Where a servo motor's power cable enters its plastic hood, the opening must be sealed to IP55. The pull on the cable is taken elsewhere.

- Cable jacket: 6 mm across, axis 3.9 mm above the flat rubber pad on which the hood stands.
- Hood wall: 1.4 mm thick. Its opening runs 3 mm deep, on into the roof behind the wall. It is an arch, 7.6 mm wide at the height of the cable's axis, half round above it, and widening to 8.1 mm at the pad, where it is open.
- The hood is lowered over cable and seal from above.
- Inside, the room is 7.0 mm high at the wall, and the nearer side wall is 5.1 mm from the cable's axis. The cable's clamp begins 3.7 mm from the hood's outer face.
- Housing at about 100 °C, some oil mist.
- 60,000 a year.

Since the hood comes down from above, the seal has to be an arch with a flat foot that lies on the pad, not a round bush. Nitrile withstands the oil, though 100 °C is near its limit. It is press-moulded.

The arch is 7.8 mm wide, 0.2 mm more than the opening, and the cable's hole is 5.8 mm for a 6 mm jacket. So the rubber is squeezed on both sides as the hood is screwed down. Its flanks spread toward the foot like those of the opening, which lets the hood slide over without tearing it.

A flange 9.8 mm wide and 1.5 mm thick stands behind the wall and stops the grommet from being drawn out with the cable. The near side wall allows hardly more width, and at 6.9 mm high the flange just fits under the roof.

The whole piece is 3 mm long and ends short of the clamp.

The part in build123d (millimetres):

```python
"""Power grommet, drawn with y up from the pad and z along the cable, inward from the hood's outer face."""

from build123d import *

HOOD_EAVE = 7.6
HOOD_WALL = 1.4
POWER_D = 6
POWER_Z = 3.9
GROMMET_W, GROMMET_FLANGE_W, GROMMET_L, CABLE_GRIP = 7.8, 9.8, 3, 0.2


def grommet_arch(plane, width):
    with BuildSketch(plane, mode=Mode.PRIVATE) as arch:
        with BuildLine():
            top = ThreePointArc((width / 2, POWER_Z), (0, POWER_Z + width / 2), (-width / 2, POWER_Z))
            Polyline(top @ 1, (-width / 2 - 0.25, 0), (width / 2 + 0.25, 0), top @ 0)
        make_face()
    return arch.sketch


with BuildPart() as grommet:
    extrude(grommet_arch(Plane.XY, GROMMET_W), GROMMET_L)
    with BuildSketch(Plane.XY.offset(GROMMET_L)):
        Rectangle(GROMMET_FLANGE_W, HOOD_EAVE - 0.7, align=(Align.CENTER, Align.MIN))
    extrude(amount=HOOD_WALL + 0.1 - GROMMET_L)
    with Locations((0, POWER_Z)):
        Hole((POWER_D - CABLE_GRIP) / 2)

result = grommet.part
```
